On the front of a rope cutter's bed, this fixed half of a hinge holds a light sheet guard that is swung by hand and falls open onto it. Taking the hinge axis as datum, the seat lies 3 mm below it and runs 14 mm forward to a round edge of 53.5 mm radius, centred 39.5 mm behind the axis; two 3 mm drive pins with 5.2 mm heads enter the seat 9 mm in front of the axis and 11 mm to each side of the middle. The guard's knuckles, 3 mm in outer radius, fill the middle 16 mm of the axis and everything beyond 24.8 mm on both sides, all on a 2.7 mm pin. Rain and salt reach it, and the yearly need is 1,500.

The loads are only the guard's weight and a hand, so 1.5 mm S355MC sheet is enough. It is laser cut, curled and zinc plated against the weather.

Two knuckles, each 16 mm long, fill the gaps between the guard's knuckles with 0.4 mm at each end. They curl through 290 degrees at 1.5 mm inside radius, one sheet thickness, which gives a 3 mm bore with 0.3 mm of play on the pin. That curl also puts the underside of the sheet exactly 3 mm below the axis, flat on the seat.

The plate begins 3.1 mm in front of the axis, just clear of the guard's turning knuckles. Its front edge follows a 53 mm radius, 0.5 mm inside the edge of the seat. The 3.4 mm holes let the leaf shift a little on the 3 mm pins, so the guard can be centred before they are driven home.

The part in FreeCAD (millimetres):

```python
"""Hinge leaf. The origin lies 39.5 mm behind the hinge axis and 3 mm below it, in the plane of the seat; the front is toward -Y."""

from math import sqrt
import FreeCAD as App
import Part
from FreeCAD import Vector

SHEET_T = 1.5
GUARD_D = 106
HINGE_Y, KNUCKLE, KNUCKLE_GAP, RELIEF, RELIEF_R = -39.5, 16.4, 0.4, 3.1, 0.8
CURL_R = SHEET_T
CURL = 290
RIVET_AT = (11, -48.5)
RIVET_HOLE = 3.4
HINGE_L = 2 * sqrt((GUARD_D / 2) ** 2 - HINGE_Y**2)  # the end knuckles are cut square
MIDDLE_END, OUTER_START = (KNUCKLE - KNUCKLE_GAP) / 2, (3 * KNUCKLE + KNUCKLE_GAP) / 2
GUARD_KNUCKLES = [(-HINGE_L / 2, -OUTER_START), (-MIDDLE_END, MIDDLE_END), (OUTER_START, HINGE_L / 2)]
LEAF_KNUCKLES = [(a[1] + KNUCKLE_GAP, b[0] - KNUCKLE_GAP) for a, b in zip(GUARD_KNUCKLES, GUARD_KNUCKLES[1:])]
RIVETS = [(side * RIVET_AT[0], RIVET_AT[1]) for side in (-1, 1)]


def leaf_plate():
    """The flat of the fixed leaf, up to where its knuckles begin."""
    edge_y = HINGE_Y - RELIEF
    half_chord = sqrt((GUARD_D / 2) ** 2 - edge_y**2)
    left, right = Vector(-half_chord, edge_y, 0), Vector(half_chord, edge_y, 0)
    arc = Part.Arc(left, Vector(0, -GUARD_D / 2, 0), right).toShape()
    chord = Part.LineSegment(right, left).toShape()
    plate = Part.Face(Part.Wire([arc, chord])).extrude(Vector(0, 0, SHEET_T))
    corners = [e for e in plate.Edges if e.BoundBox.ZLength > SHEET_T / 2]
    plate = plate.makeFillet(RELIEF_R, corners)
    tabs = [
        Part.makeBox(end - start, RELIEF, SHEET_T, Vector(start, edge_y, 0))
        for start, end in LEAF_KNUCKLES
    ]
    holes = [Part.makeCylinder(RIVET_HOLE / 2, SHEET_T, Vector(x, y, 0)) for x, y in RIVETS]
    return plate.multiFuse(tabs).cut(holes)


leaf = leaf_plate()
for start, end in LEAF_KNUCKLES:
    section = Part.makePolygon([
        Vector(start, HINGE_Y, 0),
        Vector(start, HINGE_Y, SHEET_T),
        Vector(end, HINGE_Y, SHEET_T),
        Vector(end, HINGE_Y, 0),
        Vector(start, HINGE_Y, 0),
    ])
    knuckle = Part.Face(section).revolve(Vector(0, HINGE_Y, SHEET_T + CURL_R), Vector(1, 0, 0), CURL)
    leaf = leaf.fuse(knuckle)

result = leaf.removeSplitter()
Part.show(result)
```
